Operators open and shut a fixture's lid by hand when the air is off, and they need something to grip across its full width. The handle spans 512 mm between the inner faces of two 10 mm side plates and is held at each end by one M6 x 20 screw on its axis. With the lid shut, the fixture's top plate lies 66 mm below that axis, and gloved fingers must fit between. Somebody may pull with 300 N at the middle while the lid is locked. One is used per cell; cells are built to order, up to 3,000 a year.

A plain round bar does the whole job: 6061-T6 stock, sawn to 512 mm, drilled and tapped in both ends, and black anodised.

The diameter is 22 mm, a comfortable grip for a whole hand. It leaves 66 - 11 = 55 mm for gloved fingers above the top plate.

With 300 N at the middle the bending moment is 300 x 512 / 4 = 38,400 N mm. Divided by 1,045 mm³ that is 37 MPa, well within the alloy's strength even if the end screws give no fixity. A tube would be lighter but would need plugs for the threads.

Each end has an M6 thread 12 mm deep. The screw passes 10 mm of side plate and enters the bar by 10 mm, so it cannot bottom.

The part in CadQuery (millimetres):

```python
"""Handle bar."""

import cadquery as cq

PITCH = {6: 1}
PLATE_T = 10
LID_HALF = 246
HANDLE_D = 22
EDGE_THREAD = 12


def tap_drill(m):
    return round(m - PITCH[m], 2)


def end_threads(bar, half, m):
    """In both ends of a bar along x."""
    for i in (-1, 1):
        end = cq.Workplane("YZ", origin=(i * half, 0, 0))
        thread = end.circle(m / 2).extrude(-i * EDGE_THREAD)
        drill = end.circle(tap_drill(m) / 2).extrude(-i * (EDGE_THREAD + 1.6 * PITCH[m]))
        bar = bar.cut(thread).cut(drill)
    return bar


half = LID_HALF + PLATE_T
piece = cq.Workplane("YZ").circle(HANDLE_D / 2).extrude(half, both=True)

result = end_threads(piece, half, 6)
```
